A small worm drives each joint of a robot hand, and its tip needs a bearing. Measure along the worm's axis from the middle of the mesh.

The tip journal is 2.87 mm across and ends at 3.6 mm; the thread, 4.8 mm across, ends at 1.9 mm. The aluminium housing has a 5 mm bore up to a shoulder at 2.9 mm, then a 3.83 mm bore that is open at the housing's top, at 4 mm. Nothing may stand out there. The bearing has to go in from the thread's side. The worm's wheel, 8.85 mm across, has its axis at 0 mm, square to the worm's and 6.02 mm away from it; it is slid in along that axis once the bearing is in place.

The bearing carries 120 N across the worm's axis at peak torque. When the joint opens, the worm also pushes 225 N toward the tip, and a knock can make that 600 N. End play is set from the other end, to 0.01 mm.

The worm is hardened steel, turns at up to 1,000 rpm for a fraction of a second at a time, and runs in grease. Plan for 10,000 a year.

Both loads can go into one piece if it is a cup: the bore carries the tip, and the closed end takes the push. Phosphor bronze runs well on hardened steel in grease. At 10,000 a year it is turned, drilled and bored complete on the bar.

The bore is 2.9 mm, for 0.03 mm of running play. About 1.4 mm of it carries the journal, so 120 N makes 120 / (2.9 × 1.4) = 30 MPa. The floor lies at 3.61 mm, and 0.39 mm of metal remains behind it, flush with the housing. A 600 N knock shears that at 600 / (π × 2.9 × 0.39) = 170 MPa, which a sample has to prove.

Glue alone shouldn't hold such a push, so a flange 4.5 mm across and 0.4 mm thick bears on the shoulder. It still passes through the 5 mm bore. The body is 3.8 mm across, which leaves a film for the retaining compound. Toward the thread, the mouth tapers and ends 0.1 mm short of it. The taper keeps the flange clear of the wheel: the flange's edge, at 2.5 mm, lies √(3.77² + 2.5²) = 4.52 mm from the wheel's axis, 0.1 mm outside the wheel's rim.

The part in CadQuery (millimetres):

```python
"""Worm bush. A cup for the worm's tip, drawn where it stands; its floor takes the thrust of opening, and its flange passes that to the housing."""

import cadquery as cq

END_PLAY = 0.01
WORM_TIP = 3.6
TIP_BORE = 2.9
WORM_FLOOR = 2.9
BUSH_D = 3.8
BUSH_FLANGE = 4.5
BUSH_FLANGE_T = 0.4
BUSH_MOUTH = 2
LEAD_IN = 0.3
TONGUE_TOP = 4


bore, seat, flange, floor = TIP_BORE / 2, BUSH_D / 2, BUSH_FLANGE / 2, WORM_TIP + END_PLAY
result = (
    cq.Workplane("XZ")
    .polyline([
        (0, floor),
        (bore, floor),
        (bore, BUSH_MOUTH + 0.1),
        (bore + 0.1, BUSH_MOUTH),
        (seat, BUSH_MOUTH),
        (flange, WORM_FLOOR - BUSH_FLANGE_T),
        (flange, WORM_FLOOR),
        (seat, WORM_FLOOR),
        (seat, TONGUE_TOP - LEAD_IN),
        (seat - LEAD_IN, TONGUE_TOP),
        (0, TONGUE_TOP),
    ])
    .close()
    .revolve(360, (0, 0, 0), (0, 1, 0))
)
```
